Static charge on the floor plate of a balance chamber disturbs the reading. The plate lies loose, so that users can lift it out, and cannot have a wire. Please design a contact that joins it to the earthed steel tower behind, which is painted.

Measure from the axis of a 2.9 mm screw, forward being toward the plate, and from the deck's surface. The screw clamps the tower's flat foot to the plastic deck, from 6 mm ahead of the axis rearward. A channel 8.6 mm wide runs under the foot. It is 0.3 mm deep from 5.5 mm behind the axis to 7 mm ahead, then 1 mm deep to 35 mm ahead. The stainless plate begins 9.5 mm ahead, with its underside level with the deck. It weighs 0.22 kg and must not be lifted.

Water and 70% ethanol can reach the channel. We shall need 3,000 a year.

A flat leaf does this without a part on the plate: the tower's foot clamps one end and the other presses up from below. It is laser cut from hard 301 stainless strip, which is springy and stands water and ethanol.

The strip is 0.3 mm thick, the depth of the channel under the foot, so the foot still sits flat on the deck. It is 8 mm wide, with a 3.4 mm hole for the screw, and reaches 34 mm forward, well under the plate.

The last 4 mm are bent up by 7°, which lifts the tip about 0.5 mm above the deck. The plate pushes it back down into the deeper part of the channel. With 27 mm free, the force is 3 x 190,000 x 0.018 x 0.5 / 27³ = 0.26 N. The plate weighs 0.22 x 9.81 = 2.2 N, so it stays down. The bend also makes the contact at the tip, where the leaf is softest.

At the other end the leaf meets the tower's foot. Paint there would insulate, and the plate would not be reliably earthed, so the tower's designer is asked to have the whole flat underside of the foot, 144 x 12 mm, masked from paint. A patch bared over the leaf alone would stand clear of it by the paint's thickness. Contact grease, put on as the tower is fitted, keeps the bare steel from rusting. It must be a kind that does not crack the deck's plastic.

The model, in CadQuery:

```python
"""Earth spring. Clamped under the tower's foot, which must be free of paint there; its tip presses up on the floor plate.

The screw's axis is x = y = 0, and forward is -y. z = 0 is the leaf's underside, 0.3 mm below the deck's surface.
"""

from math import cos, radians, sin, tan
import cadquery as cq

M3_CLEAR = 3.4
LEAF_W, LEAF_T, LEAF_L, LEAF_TIP, LEAF_KINK = 8, 0.3, (-30, 5), 4, 7  # earths the floor plate
INNER_R = 1.5

(y0, y1), z, kink = LEAF_L, LEAF_T / 2, radians(LEAF_KINK)

# The tip's end on the middle line, and half the sheet's thickness across it
tip_y, tip_z = y0 - LEAF_TIP * cos(kink), z + LEAF_TIP * sin(kink)
dy, dz = z * sin(kink), z * cos(kink)
mitre = z * tan(kink / 2)

leaf = (
    cq.Workplane("YZ")
    .polyline([
        (y1, 0),
        (y0 - mitre, 0),
        (tip_y - dy, tip_z - dz),
        (tip_y + dy, tip_z + dz),
        (y0 + mitre, LEAF_T),
        (y1, LEAF_T),
    ])
    .close()
    .extrude(LEAF_W / 2, both=True)
)

# The bend, outside and inside
leaf = leaf.edges(cq.selectors.NearestToPointSelector((0, y0 - mitre, 0))).fillet(INNER_R + LEAF_T)
leaf = leaf.edges(cq.selectors.NearestToPointSelector((0, y0 + mitre, LEAF_T))).fillet(INNER_R)

result = leaf.cut(cq.Workplane("XY").circle(M3_CLEAR / 2).extrude(LEAF_T))
```
